One small cushion is to serve two places in a cleaning robot, two pieces in each: 12,000 a year.

In the first place a plastic water tank, 354 x 114 in plan, stands 5 mm above a steel plate. Full, it weighs about 13 kg, and the pair carries all of it. In the second, a steel strap 44 mm wide passes 5 mm above the top of a 9 kg battery and keeps it from lifting when the robot bumps over a sill. That pair goes under the strap, 50 to each side of the centre.

Water and detergent can run over the plate. The cushions must stay in place while tank and battery are lowered in, and must not mark the tank.

Both gaps are 5 mm, so a 5 mm sheet serves both and one piece covers the whole need. EPDM rubber stands water and detergent and is soft against the tank. It is cut on a steel-rule die, which costs little.

The size is 60 x 24 mm. The narrow side lies well inside the 44 mm strap. Under the tank each piece carries about 64 N on 1,440 mm², or 0.04 MPa, so it hardly sinks and the tank keeps its height. The corners are rounded with 3 mm, since sharp ones peel first when the piece is glued down.

The pair on the battery just fills its gap, without squeeze. It stops the battery from lifting but does not clamp it.

The part in build123d (millimetres):

```python
"""Pad."""

import math
from build123d import *

Z = Vector(0, 0, 1)


def rect(u0, u1, v0, v1):
    return [(u0, v0), (u1, v0), (u1, v1), (u0, v1)]


def contour(corners, radius=0, grow=0):
    """A closed outline through anticlockwise corners (u, v) or (u, v, radius), grown outward."""
    points, ends = [Vector(*c[:2]) for c in corners], []
    for k, p in enumerate(points):
        a, b = (p - points[k - 1]).normalized(), (points[(k + 1) % len(points)] - p).normalized()
        p = p + (a + b).cross(Z) * (grow / (1 + a.dot(b)))
        r = corners[k][2] if len(corners[k]) > 2 else radius
        r = r and max(r + math.copysign(1, a.cross(b).Z) * grow, 0.4)
        half = math.radians(a.get_angle(b)) / 2
        ends.append((p - a * r * math.tan(half), p + (b - a).normalized() * r * (1 / math.cos(half) - 1), p + b * r * math.tan(half)) if r else (p, p, p))
    edges = []
    for (start, middle, end), following in zip(ends, ends[1:] + ends[:1]):
        edges += [Edge.make_three_point_arc(start, middle, end)] if start != end else []
        edges.append(Edge.make_line(end, following[0]))
    return Wire(edges)


corners = rect(-30, 30, -12, 12)
thickness = 5
radius = 3
holes = ()

with BuildPart() as cover:
    with BuildSketch():
        add(Face(contour(corners, radius), [contour(*h) for h in holes]))
    extrude(amount=thickness)

result = cover.part
```
